This deck is the bottom of a tube rack. It carries the tubes' weight and sets the rack in its place on a plastic tray. The same piece should serve two racks, one for 17 mm tubes and one for 30 mm tubes, all with flat or round ends.

Heights are from the tray's floor. The deck's top face is at 12 mm. Under each rack the tray has a raised pad, 103 × 231 mm and 5 mm high, which the rack must stand over with little play. The upper part of the rack brings down eight pegs, 1.6 × 6 mm and 2.5 mm long, at x = ±54 mm and y = ±70 and ±105 mm from the centre, for welding. Racks sit 112.5 mm apart and have 245 mm of length. Tubes in a full rack weigh up to 2 kg. Spilt acid must drain. Four to an instrument make 1,600 a year.

One floor for both racks saves a mould, so its grid follows neither tube pattern. It has 6 × 14 openings, about 15 × 14.5 mm, too small for even a 17 mm tube to drop through. The price is that a round-ended 17 mm tube may dip about 4 mm where it meets an opening.

Polypropylene stands the acid, and the open grid lets spills through. The deck is 112 × 240 mm and 6 mm thick, with 2.2 mm bars.

Eight legs, 6 mm long, put the top face at 12 mm and leave 1 mm above the pad. They stand about 1 mm outside the pad's long sides, so the pad locates the rack. Two stiles at each end do the same lengthways.

A deck of 3 mm is too thin for a full rack. Under 2 kg its bars sag about 3 mm across the 105 mm between the long edges, and those edges sag another 2 to 3 mm between the legs at y = ±70 mm, so the middle settles on the pad, 4 mm below it. Twice the thickness cuts the sag to an eighth, under 1 mm, and the deck stays clear of the pad. Polypropylene creeps, so in a rack left full for days the sag about doubles, and the pad then stops the middle at 1 mm.

Sockets 2.7 mm deep take the pegs from above. They lie over the legs, where there is plastic beneath them. Everything draws straight out of a two-part mould.

The model, in CadQuery:

```python
"""Rack floor. z = 0 is its top face, 12 above the tray's floor; TIER_Z, PAN_Z and TRAY_Z count from the bench."""

import cadquery as cq

CHASSIS_T = 2
PAN_Z = 14
TRAY_T = 2
TRAY_Z = PAN_Z + CHASSIS_T
RACK = (112, 240)
TIER_T, TIER_BAR, TIER_Z = 6, 2.2, (90, 60, 30)  # this deck carries the tubes; the two above it are 3 thick
GRID, RACK_PLATE_W, RACK_POSTS = (105, 234), 72, (-105, -70, 70, 105)


def about(middle, size):
    return middle - size / 2, middle + size / 2


def grid(us, vs):
    return [(u, v) for u in us for v in vs]


RACK_LEGS = grid(about(0, RACK[0] - 4), RACK_POSTS)
columns = 6
rows = 14
leg = TIER_Z[2] - TIER_T - TRAY_Z - TRAY_T

pitch = (GRID[0] / columns, GRID[1] / rows)
ends = about(0, RACK[1] - 3.6)
top = cq.Workplane("XY")
under = cq.Workplane("XY", origin=(0, 0, -TIER_T))

tier = (
    cq.Workplane("XY")
    .placeSketch(cq.Sketch().rect(*RACK).vertices().fillet(5))
    .extrude(-TIER_T, taper=1)
    .copyWorkplane(under)
    .pushPoints(RACK_LEGS)
    .rect(3, 10)
    .extrude(-leg, taper=0.6)
    .copyWorkplane(under)
    .pushPoints(grid(about(0, RACK_PLATE_W - 12), ends))
    .rect(12, 2.6)
    .extrude(-leg, taper=0.6)
    .copyWorkplane(top)
    .pushPoints(RACK_LEGS)
    .rect(1.6, 6)
    .cutBlind(-2.7, taper=1)
    .copyWorkplane(under)
    .rarray(*pitch, columns, rows)
    .rect(pitch[0] - TIER_BAR, pitch[1] - TIER_BAR)
    .cutBlind(TIER_T, taper=1)
)

result = tier
```
